- Foot of a small robot arm. It joins the first drive to a steel stand and brings in the cable. Datum: centre of the underside, z up, sizes in mm.
- Drive, at z 75: flange 90 across with a 72 pilot 2 long; ten M4 screws on an 82 circle, first at 21°, reaching 8 in; 3 mm dowel at 39°. Wires come down the middle. The housing above is 98 across.
- Stand: M6 threads on a 108 square; 6 mm pins at (-40, 62) and (40, -62), standing 6 high.
- Cable socket, facing -x at x -59, z 37: body 19.6 across and 11 deep, flange 34, four M2.5 on a 29 circle from 45°.
- Earth lug under an M4 screw, reached from below.
- The underside must open for wiring and close to IP54.
- Load: 138 N m of tilt or twist in a stop, plus 18 kg.
- 1,000 a year.

The base is a hollow shell with machined faces at top, bottom and one side. I cast it in A356 in a gravity die, with 2° of draft on the foot and inside, because milling out the hollow would waste most of a block.

A round neck meets the 98 mm housing and flares to a 140 mm square foot with cut corners. Two M6 bolts and two M6 studs with nuts sit in the corners, in 16 mm scallops with 13 mm of metal under the heads and nuts. Tilt is worst over a corner, where the two on that diagonal, 153 mm apart, carry it: 138 / 0.153 = 900 N, still little for an M6.

The top flange is 12.5 thick. The tapped holes, with their drill points, end 11.9 down, so they stay blind.

One stand pin enters a reamed 6.02 hole. The other enters a slot that points at it, so the base is placed without the pins fighting over their spacing.

Below, a 136 recess 2.5 deep takes a cover with an O-ring, clear of the stand. An arched pad gives the socket a flat face on the cone. The earth boss has a bare spot face.

The part in FreeCAD (millimetres):

```python
"""Base. It sits on two pins: a reamed hole places it, and a slot in line with that hole keeps it from turning."""

import math
import FreeCAD as App
import Part
from FreeCAD import Vector

SHOULDER_HEIGHT = 140
PITCH = {2: 0.4, 2.5: 0.45, 3: 0.5, 4: 0.7, 5: 0.8, 6: 1, 8: 1.25, 12: 1}
CLEAR = {2: 2.4, 2.5: 2.9, 3: 3.4, 4: 4.5, 5: 5.5, 6: 6.6}
DRILL_POINT = 140
PRESS = 0.02
LEAD = 0.5
DOWEL = 3
DOWEL_DEPTH = 4
WALL, SEAM = 4, 3
CORD = 1
GLAND = 0.8
PILOT_DEPTH = 3


class Size:
    """One size of joint."""

    def __init__(self, od, front, screw, screws, circle, start, pilot, port_flange, thread):
        self.od, self.front = od, front
        self.screw, self.screws, self.circle, self.start = screw, screws, circle, start
        self.pilot, self.port_flange, self.thread = pilot, port_flange, thread
        self.reach = self.front + SEAM
        self.bore = self.od - 2 * WALL


LARGE = Size(
    od=98, front=62,
    screw=4, screws=10, circle=82, start=9, pilot=72, port_flange=12.5, thread=9.2,
)
BASE_TURN = 12
BASE, BASE_CUT, BASE_ROUND, BASE_RIM = 140, 20, 6, 10
BASE_HEIGHT = SHOULDER_HEIGHT - LARGE.reach
BASE_FOOT_RADIUS, BASE_WAIST_RADIUS, BASE_WAIST, BASE_NECK = 88, 58, 36, 59
FACET_LEAN, BASE_BLEND = 21, 2
CAST_DRAFT, NECK_DRAFT = 2, 1.5
BOLT, BOLT_SPACING, SCALLOP, BOLT_SEAT = 6, 108, 16, 13
BASE_PINS = [(-40, 62), (40, -62)]
PIN_HOLE = 6.02
PIN_HOLE_DEPTH = 6.5
PIN_SLOT = 8
BASE_MOUTH = 116
COVER_SEAT = 136
COVER_DEPTH = 2.5
COVER_CIRCLE = 126
COVER_START = 20
EARTH_RADIUS, EARTH_ANGLE, EARTH_HEIGHT, EARTH_BOSS = 45, 100, 34, 14
COVER_RING = 117
SOCKET_HEIGHT = 37
SOCKET_FACE = 59
SOCKET_PAD = 36
SOCKET_CIRCLE = 29
SOCKET_HOLE = 20
SOCKET_DEPTH = 11
SOCKET_THREAD = 4.3
ORIGIN, X, Y, Z = Vector(0, 0, 0), Vector(1, 0, 0), Vector(0, 1, 0), Vector(0, 0, 1)


def polar(radius, angle):
    return radius * math.cos(math.radians(angle)), radius * math.sin(math.radians(angle))


def circle(d, count, start=0):
    return [polar(d / 2, start + k * 360 / count) for k in range(count)]


def slope(angle):
    return math.tan(math.radians(angle))


def chamfered(corners):
    """An outline of (r, z) corners; a third number chamfers that corner."""
    points = []
    for before, (r, z, *size), after in zip([corners[-1], *corners], corners, [*corners[1:], corners[0]]):
        for other in (before, after) if size else ():
            part = size[0] / math.dist((r, z), other[:2])
            points.append((r + (other[0] - r) * part, z + (other[1] - z) * part))
        if not size:
            points.append((r, z))
    return points


def half_section(corners):
    points = [Vector(r, 0, z) for r, z in chamfered(corners)]
    return Part.Face(Part.makePolygon(points + points[:1]))


def point_length(d):
    return d / 2 / slope(DRILL_POINT / 2)


def tap_drill(d, depth):
    """Diameter and full depth of the hole under a thread."""
    return d - PITCH[d], depth + 3 * PITCH[d]


def ream_drill(d, depth):
    return round(d - 0.2, 1), depth + 1


def blind_hole(d, depth, drill, drilled):
    return half_section([(0, 0), (d / 2, 0), (d / 2, -depth), (drill / 2, -depth), (drill / 2, -drilled),
                         (0, -drilled - point_length(drill))]).revolve(ORIGIN, Z, 360)


def tapped_hole(d, depth):
    return blind_hole(d, depth, *tap_drill(d, depth))


def reamed_hole(d, depth):
    return blind_hole(d, depth, *ream_drill(d, depth))


def from_below(hole, x, y, z):
    """A hole that goes up from (x, y, z)."""
    return hole.rotated(ORIGIN, X, 180).translated(Vector(x, y, z))


def coupling_points(j, turn=0):
    return circle(j.circle, j.screws, j.start + turn)


def dowel_point(j, turn=0):
    return polar(j.circle / 2, j.start + turn + 180 / j.screws)


def coupling_face(j, turn=0):
    """What is cut from a face that takes a drive: pilot bore, screw ring and dowel hole."""
    pilot = half_section([(0, 0), (j.pilot / 2 + LEAD, 0), (j.pilot / 2, -LEAD), (j.pilot / 2, -PILOT_DEPTH),
                          (0, -PILOT_DEPTH)]).revolve(ORIGIN, Z, 360)
    screw = tapped_hole(j.screw, j.thread)
    dowel = reamed_hole(DOWEL - PRESS, DOWEL_DEPTH)
    return [pilot,
            *[screw.translated(Vector(x, y, 0)) for x, y in coupling_points(j, turn)],
            dowel.translated(Vector(*dowel_point(j, turn), 0))]


BOLT_POINTS = [(x * BOLT_SPACING / 2, y * BOLT_SPACING / 2) for x in (1, -1) for y in (1, -1)]
COVER_POINTS = circle(COVER_CIRCLE, 4, COVER_START)
SOCKET_POINTS = circle(SOCKET_CIRCLE, 4, 45)
PIN_LINE = math.degrees(math.atan2(BASE_PINS[1][1] - BASE_PINS[0][1], BASE_PINS[1][0] - BASE_PINS[0][0]))
EARTH_POINT = polar(EARTH_RADIUS, EARTH_ANGLE)
COVER_THREAD, EARTH_THREAD = 7.5, 8.5


def base_plan(radius, z):
    """The square foot with cut corners, rounded by arcs about eight fixed centres."""
    far = BASE / 2 - BASE_ROUND
    near = BASE / 2 - BASE_CUT - BASE_ROUND * (math.sqrt(2) - 1)
    centres = [(far, near), (near, far), (-near, far), (-far, near),
               (-far, -near), (-near, -far), (near, -far), (far, -near)]
    arcs = []
    for k, (x, y) in enumerate(centres):
        arcs.append([Vector(x, y, z) + Vector(*polar(radius, 45 * k + turn), 0) for turn in (0, 22.5, 45)])
    edges = []
    for arc, after in zip(arcs, arcs[1:] + arcs[:1]):
        edges.append(Part.Arc(*arc).toShape())
        edges.append(Part.LineSegment(arc[2], after[0]).toShape())
    return Part.Wire(edges)


def base_profile():
    """Half of the round body, with the blend at the waist drawn as an arc."""
    neck = LARGE.od / 2
    foot = Vector(BASE_FOOT_RADIUS, 0, BASE_RIM - 1)
    waist = Vector(BASE_WAIST_RADIUS, 0, BASE_WAIST)
    shoulder = Vector(neck + (BASE_HEIGHT - BASE_NECK) * slope(NECK_DRAFT), 0, BASE_NECK)
    down, up = (foot - waist).normalize(), (shoulder - waist).normalize()
    half = down.getAngle(up) / 2
    low = waist + down * (BASE_BLEND / math.tan(half))
    high = waist + up * (BASE_BLEND / math.tan(half))
    middle = waist + (down + up).normalize() * (BASE_BLEND / math.sin(half) - BASE_BLEND)
    lines = Part.makePolygon([high, shoulder, Vector(neck, 0, BASE_HEIGHT), Vector(0, 0, BASE_HEIGHT), ORIGIN,
                              Vector(BASE, 0, 0), Vector(BASE, 0, BASE_RIM - 1), foot, low])
    return Part.Face(Part.Wire([*lines.Edges, Part.Arc(low, middle, high).toShape()]))


def base_skin():
    """A round neck flares in two cones to the square foot; four leaning facets trim the lower cone."""
    lean = (BASE_WAIST - BASE_RIM + 2) * slope(FACET_LEAN)
    # the seam of the revolved faces lies under the socket pad
    skin = base_profile().rotated(ORIGIN, Z, 180).revolve(ORIGIN, Z, 360)
    foot = Part.makeLoft([base_plan(BASE_ROUND, 0),
                          base_plan(BASE_ROUND - BASE_HEIGHT * slope(CAST_DRAFT), BASE_HEIGHT)], True, True)
    skin = skin.common(foot)
    wedge = half_section([(BASE / 2, BASE_RIM - 2), (BASE, BASE_RIM), (BASE, BASE_WAIST), (BASE / 2 - lean, BASE_WAIST)])
    wedge = wedge.translated(Vector(0, -BASE, 0)).extrude(Vector(0, 2 * BASE, 0))
    for side in range(4):
        skin = skin.cut(wedge.rotated(ORIGIN, Z, 90 * side))
    skin = skin.removeSplitter()
    # the edges of the rim and the facets, without the straight seam of the cone
    edges = [e for e in skin.Edges
             if BASE_RIM - 3 <= e.CenterOfMass.z <= BASE_WAIST - 1
             and not (type(e.Curve) is Part.Line and e.BoundBox.ZLength > 1)]
    skin = skin.makeFillet(BASE_BLEND, edges)
    return skin.fuse(socket_pad().translated(Vector(-SOCKET_FACE, 0, BASE_RIM))).removeSplitter()


def socket_pad():
    """An arched pad that rises out of the cone and gives the socket a flat face."""
    half, rise = SOCKET_PAD / 2 - 0.5, SOCKET_HEIGHT - BASE_RIM
    bottom = half + 0.75
    top = bottom - rise * slope(CAST_DRAFT)
    arch = Part.makeCylinder(half, half, Vector(0, 0, rise), X)
    leg = Part.Face(Part.makePolygon([Vector(0, -bottom, 0), Vector(0, bottom, 0), Vector(0, top, rise),
                                      Vector(0, -top, rise), Vector(0, -bottom, 0)]))
    return arch.fuse(leg.extrude(Vector(half, 0, 0))).removeSplitter()


def base_room():
    mouth, ceiling, throat, beyond = BASE_MOUTH / 2, BASE_HEIGHT - LARGE.port_flange, LARGE.pilot / 2 - 1.5, 1
    room = half_section([(0, -beyond), (mouth + beyond * slope(CAST_DRAFT), -beyond), (mouth - BASE_RIM * slope(CAST_DRAFT), BASE_RIM),
                         (BASE_WAIST_RADIUS - 2 * WALL, BASE_WAIST), (LARGE.bore / 2 - 2, ceiling, 3), (throat, ceiling),
                         (throat - (LARGE.port_flange + beyond) * slope(CAST_DRAFT), BASE_HEIGHT + beyond),
                         (0, BASE_HEIGHT + beyond)]).revolve(ORIGIN, Z, 360)
    rise = BASE_HEIGHT - EARTH_HEIGHT
    boss = Part.makeCone(EARTH_BOSS / 2, EARTH_BOSS / 2 + rise * slope(CAST_DRAFT), rise, Vector(*EARTH_POINT, EARTH_HEIGHT))
    return room.cut(boss)


def pin_slot():
    half, r = (PIN_SLOT - PIN_HOLE) / 2, PIN_HOLE / 2
    outline = Part.Wire([
        Part.LineSegment(Vector(-half, -r, 0), Vector(half, -r, 0)).toShape(),
        Part.Arc(Vector(half, -r, 0), Vector(half + r, 0, 0), Vector(half, r, 0)).toShape(),
        Part.LineSegment(Vector(half, r, 0), Vector(-half, r, 0)).toShape(),
        Part.Arc(Vector(-half, r, 0), Vector(-half - r, 0, 0), Vector(-half, -r, 0)).toShape(),
    ])
    return Part.Face(outline).extrude(Vector(0, 0, PIN_HOLE_DEPTH)).rotated(ORIGIN, Z, PIN_LINE)


hole, slot = BASE_PINS
cuts = [base_room()]
cuts += [c.translated(Vector(0, 0, BASE_HEIGHT)) for c in coupling_face(LARGE, BASE_TURN)]
for x, y in BOLT_POINTS:
    cuts.append(Part.makeCylinder(SCALLOP / 2, BASE_WAIST, Vector(x, y, BOLT_SEAT)))
    cuts.append(Part.makeCylinder(CLEAR[BOLT] / 2, BOLT_SEAT + 2, Vector(x, y, -1)))
cuts.append(Part.makeCylinder(COVER_SEAT / 2, COVER_DEPTH))
cuts.append(Part.makeCylinder(COVER_RING / 2 + CORD, COVER_DEPTH + GLAND))
# a bare spot face for the earth lug
cuts.append(Part.makeCylinder(EARTH_BOSS / 2 + 1, EARTH_HEIGHT, Vector(*EARTH_POINT, 0)))
cuts += [from_below(tapped_hole(3, COVER_THREAD), x, y, COVER_DEPTH) for x, y in COVER_POINTS]
cuts.append(from_below(reamed_hole(PIN_HOLE, PIN_HOLE_DEPTH), *hole, 0))
cuts.append(pin_slot().translated(Vector(*slot, 0)))
cuts.append(from_below(tapped_hole(4, EARTH_THREAD), *EARTH_POINT, EARTH_HEIGHT))
socket = Vector(-SOCKET_FACE, 0, SOCKET_HEIGHT)
cuts.append(Part.makeCylinder(SOCKET_PAD / 2, SOCKET_PAD / 2, socket, -X))
cuts.append(Part.makeCylinder(SOCKET_HOLE / 2, SOCKET_DEPTH + 2, socket, X))
socket_screw = tapped_hole(2.5, SOCKET_THREAD).rotated(ORIGIN, Y, -90)
cuts += [socket_screw.translated(socket + Vector(0, y, x)) for x, y in SOCKET_POINTS]

part = base_skin()
for c in cuts:
    part = part.cut(c)

result = part.removeSplitter()
Part.show(result)
```
